A long horizontal screw is propped by two steadies that travel along it, one on each side of its nut. They need a link that holds them apart and slides on the floor beneath.

- Steadies: centres 1,362 mm apart, each held from below by a countersunk M4 screw, with a cord guide 4 mm high between steady and link.
- Floor: powder-coated aluminium, dry, with foam crumbs.
- Headroom: the nut's housing passes 11.5 mm above the floor, cord guides included.
- Sideways: a screw head travels along 10.25 mm from the centre line, 7.5 mm above the floor. On the other side, one stands fixed on the floor, 9.5 mm from the line.
- At the ends of travel, a fixed block stands 11.5 mm beyond a steady's centre.
- A cord tows the assembly with about 10 N and tolerates 6 mm of change in its length, from 5 to 40 °C.
- 80 a year.

Sliding dry on paint decides the material. Acetal runs without grease, which would hold crumbs, and doesn't scratch the coating. It grows by 110e-6 x 1,362 x 35 = 5.2 mm over the temperature range, within what the cord allows.

The skid is one strip, laser-cut from 6 mm sheet. With the 4 mm cord guides on top it reaches 10 mm, which leaves 1.5 under the nut's housing. It is 16 wide, so it stays 1.5 mm clear of the nearer screw head. The ends are rounded about the screw holes and stop 3.5 mm short of the fixed blocks.

The two holes are countersunk from below to 10 mm, wider than an M4 head needs. The heads sink half a millimetre under the sliding face and can't score the floor.

The model, in CadQuery:

```python
"""Steady skid. Ties the two steadies, and slides on the floor under the nut. The floor lies at z = -3."""

import cadquery as cq

LEAD_IN = 0.5
STEADY_PITCH = 1362
SKID_W = 16
SKID_T = 6
CLEAR = {3: 3.4, 4: 4.5, 5: 5.5, 6: 6.6, 12: 13.5}
SINK_M4 = 9

result = (
    cq.Workplane("XY")
    .slot2D(STEADY_PITCH + SKID_W, SKID_W)
    .extrude(SKID_T / 2, both=True)
    .faces("<Z")
    .workplane(origin=(0, 0, 0))
    .rarray(STEADY_PITCH, 1, 2, 1)
    .cskHole(CLEAR[4], SINK_M4 + 2 * LEAD_IN, 90)
)
```
